Design the motor-side wall of a tilting camera pod. Datum: where pan and tilt axes cross; x toward the tilt motor, lenses toward −y, z up.

It is clamped between the motor's face at x = 29 (four M3 on a 26 mm circle at 45°, leads through the centre) and the upright of an aluminium camera shelf: 50 mm wide, z −26 to 19, back at x = 27.5. The shelf carries the cameras; the wall should locate it. The day camera, 41 × 76 × 44 mm (x, y, z) round x = 1, y = z = 0, slides in from the front.

A cover, 92 × 64 mm outside (y by z) with 22 mm corners and 2 mm walls, ends at x = 26. Its three 2.2 × 6.5 mm tapping screws enter at x = 22: from below at y = ±8, where the shelf has 2.5 mm holes for their tips, and from behind at z = 0.

The wall also limits the tilt, just beyond 25° up and 100° down. Fixed ribs, 4 mm wide, start at x = 33, radius 25.5 to 38, at 135° and 300° from +y toward +z. The motor peaks at 0.25 N m. Outdoors; 60 a year.

Since the shelf carries the cameras, this wall only has to close the pod, hold its cover and stop the tilt. Sintered PA12 is stiff enough for that and needs no tool.

The wall is 3 mm thick with the cover's outline. A pocket 1.5 mm deep locates the shelf, so only 1.5 mm of nylon lies between shelf and motor, where it could creep under the screws. A 12 mm hole passes the leads.

An 8 mm lip, 1.85 mm thick, reaches into the cover with 0.15 mm of play; it is left out along the front. Three small blocks on it have 1.75 mm pilot holes for the tapping screws.

The tilt stop is a peg 6 mm thick and 8 mm long, 30 mm in front of the axis. It overlaps the ribs by 4 mm and meets them about 10° beyond each end of the range. At peak torque it takes 0.25 / 0.03 = 8.3 N, which bends it with only 2.4 MPa.

The part in build123d (millimetres):

```python
"""Camera frame. The pod's side, clamped between the tilt motor and the shelf; it carries only the hood and the stop peg."""

from build123d import *

M3_CLEAR = 3.4
TAPPING_PILOT = 1.75
WALL = 2
PRINT_FIT = 0.3
SERVO_H = 16
SERVO_PCD = 26
TILT_X = 45
POD_L = 92
POD_H = 64
POD_R = 22
POD_RIGHT, POD_SIDE_T, POD_LIP = TILT_X - SERVO_H, 3, 8
DAY_CAMERA = (41, 76, 44)
SHELF, SHELF_T, SHELF_X = (65, 50, 45), 4, POD_RIGHT - 1.5  # aluminium angle under both cameras: reach, length, height; its back
SHELF_Z = -DAY_CAMERA[2] / 2 - SHELF_T
TILT_WAY_D = 12
STOP_R = 30
STOP_PEG = (6, 8)
BOTTOM = (Align.CENTER, Align.CENTER, Align.MIN)
TOP = (Align.CENTER, Align.CENTER, Align.MAX)
HOOD_SCREW_X = POD_RIGHT - POD_SIDE_T - POD_LIP / 2
HOOD_PLANES = [Plane((HOOD_SCREW_X, y, -POD_H / 2), z_dir=(0, 0, -1)) for y in (-8, 8)] + [Plane((HOOD_SCREW_X, POD_L / 2, 0), z_dir=(0, 1, 0))]


def pod_section(x, inset):
    with BuildSketch(Plane.YZ.offset(x)) as section:
        RectangleRounded(POD_L - 2 * inset, POD_H - 2 * inset, POD_R - inset)
    return section.sketch


seam = POD_RIGHT - POD_SIDE_T
with BuildPart() as frame:
    extrude(pod_section(seam, 0), amount=POD_SIDE_T)
    extrude(pod_section(seam - POD_LIP, WALL + 0.15), amount=POD_LIP)
    extrude(pod_section(seam - POD_LIP, 2 * WALL), amount=POD_LIP, mode=Mode.SUBTRACT)
    with Locations((seam - POD_LIP / 2, -POD_L / 2, 0)):  # the lip is left out in front, where the day camera slides in
        Box(POD_LIP, 30, POD_H, mode=Mode.SUBTRACT)
    for plane in HOOD_PLANES:
        with Locations(plane.offset(-WALL - 0.15)):
            Box(POD_LIP, POD_LIP, 5.5, align=TOP)
            Cylinder(TAPPING_PILOT / 2, 5.5, align=TOP, mode=Mode.SUBTRACT)
    with Locations((SHELF_X, 0, SHELF_Z + SHELF[2] / 2)):  # the pocket that locates the shelf
        Box(SHELF[0], SHELF[1] + 2 * PRINT_FIT, SHELF[2] + PRINT_FIT, align=(Align.MAX, Align.CENTER, Align.CENTER), mode=Mode.SUBTRACT)
    with Locations(Plane.YZ.offset(POD_RIGHT) * Pos(-STOP_R, 0)):
        Cylinder(STOP_PEG[0] / 2, STOP_PEG[1], align=BOTTOM)
    with Locations(Plane.YZ.offset(seam)):
        Cylinder(TILT_WAY_D / 2, POD_SIDE_T, align=BOTTOM, mode=Mode.SUBTRACT)
        with PolarLocations(SERVO_PCD / 2, 4, 45):
            Cylinder(M3_CLEAR / 2, POD_SIDE_T, align=BOTTOM, mode=Mode.SUBTRACT)

result = frame.part
```
